Seven of these layers lie at the ends of a stepping motor's 11.2 mm stator stack, and 700,000 are needed a year. From the motor's axis, each must fit a 20 x 20 mm frame and surround an 11.9 mm rotor with 50 teeth, leaving a 0.05 mm gap. Two phases have to give 1.8 degree steps at up to 1,000 rpm. Every pole carries 39 turns of 0.16 mm wire over a 0.55 mm liner, wound by a needle that needs a 0.8 mm passage. Four M1.6 screws pass through on a 14.4 mm square, and each layer must lock to the next without other fasteners. The cap at either end of the stack has its corners cut by 2.3 mm, and centres in the bore by a 12.005 mm spigot, 0.45 mm long. Indoor use, with windings up to 130 °C.

At 1,000 rpm the flux alternates 50 × 1,000 / 60 = 833 times a second, so the stack is built from thin stamped sheet: M270-35A, 0.35 mm thick, with an insulating coat.

There are eight poles at 45 degrees. That is 6.25 rotor tooth pitches, which sets the phases a quarter pitch apart and gives 1.8 degrees. Each pole has six teeth, 0.3 mm wide and 0.35 mm deep, at 6.9 degrees. Necks are 1.8 mm wide and the yoke is 1.2 mm thick at the flats, which leaves the rest of the slot for liner and wire. The slot mouths are 0.8 mm for the needle.

Four half-sheared dimples, 0.8 mm across, press into the next sheet with 0.01 mm of grip. The screw holes are 1.8 mm. The 12 mm bore is finished to H6 through the whole stack, as loose sheets would not line up well enough for the gap or the caps' spigots. The corners are cut by 2.9 mm.

The model, in CadQuery:

```python
"""Stator end sheet."""

from math import cos, radians, sin, tan
import cadquery as cq

FRAME = 20
NOTCH_CORNER = 2.9  # deeper on the end sheets, which leaves a notch beside each cap
SHEET, SHEET_R = 0.35, 0.2
BORE = 12
POLES = 8
POLE_PITCH = 360 / POLES
YOKE = 8.8  # from the axis to the slots' outer walls
NECK = 1.8
SHOE_ROOT, SHOE_TIP = 6.7, 6.4  # from the axis to the back of a pole shoe
SLOT_MOUTH = 0.8  # passes the winding needle
POLE_TEETH, POLE_TOOTH_PITCH = 6, 6.9
TOOTH_W, TOOTH_DEPTH, TOOTH_FLANK = 0.3, 0.35, 4  # the flank's angle in degrees
DIMPLE_D, DIMPLE_H, DIMPLE_GRIP = 0.8, 0.15, 0.01  # half-shears interlock the sheets
STATOR_DIMPLES = (17.6, 10.6)
TIE_SQUARE, TIE_HOLE = 14.4, 1.8


def slot_corners():
    """A winding slot about +x, from one shoe's tip round to the next."""
    half = radians(POLE_PITCH / 2)
    tip = (SHOE_TIP, SHOE_TIP * tan(half) - SLOT_MOUTH / 2 / cos(half))
    side = [
        (x * cos(half) + y * sin(half), y * cos(half) - x * sin(half))
        for x, y in (tip, (SHOE_ROOT, NECK / 2), (YOKE, NECK / 2))
    ]
    return [*side, (YOKE / cos(half), 0), *[(x, -y) for x, y in reversed(side)]]


def gap_corners(radius, pitch, past=0.15):
    """The gap between two teeth, about +x."""
    half, lean = (radius * radians(pitch) - TOOTH_W) / 2, tan(radians(TOOTH_FLANK))
    side = [(radius - past, half + past * lean), (radius + TOOTH_DEPTH, half - TOOTH_DEPTH * lean)]
    return [*side, *[(x, -y) for x, y in reversed(side)]]


gaps = POLE_TEETH - 1
slot = cq.Workplane("XY").polyline(slot_corners()).close().extrude(SHEET).val()
gap = cq.Workplane("XY").polyline(gap_corners(BORE / 2, POLE_TOOTH_PITCH)).close().extrude(SHEET).val()

sheet = (
    cq.Workplane("XY")
    .rect(FRAME, FRAME)
    .extrude(SHEET)
    .edges("|Z")
    .chamfer(NOTCH_CORNER)
    .edges("|Z")
    .fillet(SHEET_R)
    .pushPoints([(0, 0)])
    .circle(BORE / 2)
    .cutThruAll()
)

slots = (
    cq.Workplane("XY")
    .polarArray(0, POLE_PITCH / 2, 360, POLES)
    .eachpoint(lambda loc: slot.moved(loc), True)
)
sheet = (
    sheet.cut(slots)
    .polarArray(SHOE_TIP, POLE_PITCH / 2, 360, POLES)
    .rect(NECK, SLOT_MOUTH)
    .cutThruAll()
)

for i in range(gaps):
    start = (i - (gaps - 1) / 2) * POLE_TOOTH_PITCH
    sheet = sheet.cut(
        cq.Workplane("XY")
        .polarArray(0, start, 360, POLES)
        .eachpoint(lambda loc: gap.moved(loc), True)
    )

sheet = sheet.rarray(TIE_SQUARE, TIE_SQUARE, 2, 2).circle(TIE_HOLE / 2).cutThruAll()

# each peg on a sheet's top presses into the pit under the next
pegs = (
    cq.Workplane("XY", origin=(0, 0, SHEET))
    .rarray(*STATOR_DIMPLES, 2, 2)
    .circle(DIMPLE_D / 2)
    .extrude(DIMPLE_H)
)
pits = (
    cq.Workplane("XY")
    .rarray(*STATOR_DIMPLES, 2, 2)
    .circle((DIMPLE_D - DIMPLE_GRIP) / 2)
    .extrude(DIMPLE_H)
)

result = sheet.union(pegs).cut(pits)
```
